Wind the coil that trips a 16 A circuit breaker on a short circuit. It carries the full load current all day, should lose less than 0.5 W, and needs at least 6 turns to pull its plunger at 160 A. It slides over a plastic tube that tapers upward from 6.2 to 5.9 mm outside diameter, between two iron faces 13.4 mm apart, with an iron wall 5.2 mm from the axis on one side. On the opposite side its ends are brazed to two flat conductors whose faces stand 6 mm from the axis. One runs upward from 1.9 mm below the upper iron face, the other downward from 12.4 mm below it; seen from the conductors' side, the upper joint lies 3.9 mm to the right of the axis and the lower one 3.9 mm to the left. On this side the iron faces end 4 mm from the axis. Production is 2,000,000 a year.

The space between the iron faces sets the wire. At 1.6 mm diameter and 1.7 mm pitch, 6.5 turns take 12.7 mm of the 13.4 mm. The half turn brings the two ends out on opposite sides of the axis, where the conductors are.

The mean diameter is 7.9 mm, so the outside, 9.5 mm, clears the iron wall by 0.45 mm. The bore, 6.3 mm, gives the bare wire 0.14 mm of play on the tube at the lowest turn, and varnish of some 0.04 mm a side leaves 0.06 mm of that. A bore of 6.2 mm would have only 0.04 mm of play there, less than the varnish takes. About 179 mm of copper with a section of 2 mm² has 1.5 mΩ at 20 °C and then loses 0.4 W at 16 A. Warm copper loses more: 0.49 W at 80 °C, and the full 0.5 W at about 90 °C. Whether the coil stays below that is still open: it must be measured in a closed breaker that has carried 16 A until its temperature settles.

Each end runs straight out until its centre is 5.2 mm from the axis, then bends parallel to the axis, one up and one down. The wire's flank then touches the conductor's face at 6 mm along a line, ready for brazing. The ends lie 3.95 mm to either side of the axis, 0.05 mm outside the joints' places, which matters little on a flat face. The bends clear the edges of the iron by 0.2 mm; iron that touched both would bypass the coil. Varnish insulates the turns and is kept off the ends.

CAD program (build123d, mm):

```python
"""Coil. Its axis is z, pointing up, and the conductors lie toward -y.

z = 0 is the wire's centre at the upper end, 1.175 mm below the upper iron face.
"""

from math import atan2, cos, degrees, radians, sin
from build123d import *

def polar(radius, angle, centre=(0, 0)):
    return centre[0] + radius * cos(radians(angle)), centre[1] + radius * sin(radians(angle))


def bearing(start, end):
    return degrees(atan2(end[1] - start[1], end[0] - start[0])) % 360


class COIL:
    wire, radius, pitch, turns, legs = 1.6, 3.95, 1.7, 6.5, (5.2, 5.2)


LEAD_R, LEAD_LENGTH = 1.6, 4.1


def bent_wire(diameter, radius, *points):
    with BuildPart() as part:
        with BuildLine() as path:
            FilletPolyline(*points, radius=radius)
        with BuildSketch(Plane(points[0], z_dir=Vector(points[1]) - Vector(points[0]))):
            Circle(diameter / 2)
        sweep(path=path.wire())
    return part.part


def wound_wire(coil, legs=None):
    """Left-handed turns down the z axis from (radius, 0, 0), with a straight leg at each end."""
    first, last = [Plane((*polar(coil.radius, 360 * n), -coil.pitch * n), x_dir=polar(1, 360 * n), z_dir=polar(1, 360 * n + 90))
                   for n in (0, coil.turns)]
    before, after = legs or coil.legs
    with BuildPart() as part:
        with BuildLine() as path:
            Helix(coil.pitch, coil.pitch * coil.turns, coil.radius, direction=(0, 0, -1), lefthand=True)
        turn = path.edge().rotate(Axis.Z, -bearing((0, 0), tuple(path.edge() @ 0)))
        with BuildSketch(first):
            Circle(coil.wire / 2)
        sweep(path=turn, is_frenet=True)
        for plane, length in (first, -before), (last, after):
            with BuildSketch(plane):
                Circle(coil.wire / 2)
            extrude(amount=length)
    return part.part


r, drop, reach = COIL.radius, -COIL.pitch * COIL.turns, COIL.legs[0]
lead = bent_wire(COIL.wire, LEAD_R, (r, -1, 0), (r, -reach, 0), (r, -reach, LEAD_LENGTH))
with BuildPart() as part:
    add(wound_wire(COIL, legs=(1, 1)))
    with Locations((0, 0, 0), Location((0, 0, drop), (0, 180, 0))):
        add(lead, clean=False)

result = part.part
```
